Seal the joint between a cast electronics housing and the flat plastic floor that closes it, on the arm of a drone that is hosed down daily. The housing's rim measures 114 × 62 mm outside, with 4 mm corners and a wall 2 mm thick. At one end a connector fills a 53 mm notch in it, flush with its edge. Feet outside the rim hold it 0.8 mm off the floor when its four screws are tight. Dealers open the joint for repairs. Annual demand is 240,000.

The feet fix the gap, so the screws can't crush the seal and I only have to choose how far it's squeezed. Closed-cell foam 1.2 mm thick is pressed to 0.8 mm, by a third. That closes it against a jet, yet the foam springs back when a dealer opens the box. A solid rubber sheet would need far more force, and the plastic floor would bow between the screws.

The outline follows the rim. The band is 4 mm wide, twice the wall, so at least half of the rim's width still lands on foam if the gasket is stuck down a millimetre off. It's one closed ring without a joint, cut on a steel-rule die from adhesive-backed sheet.

CAD program (CadQuery, mm):

```python
"""Controller gasket."""

import cadquery as cq

ESC_L = 114
ESC_W = 62
GASKET_T = 1.2

length = ESC_L
width = ESC_W

seal = cq.Workplane("XY").rect(length, width).extrude(GASKET_T).edges("|Z").fillet(4)
opening = (
    cq.Workplane("XY")
    .rect(length - 8, width - 8)
    .extrude(GASKET_T)
    .edges("|Z")
    .fillet(2)
)

result = seal.cut(opening)
```
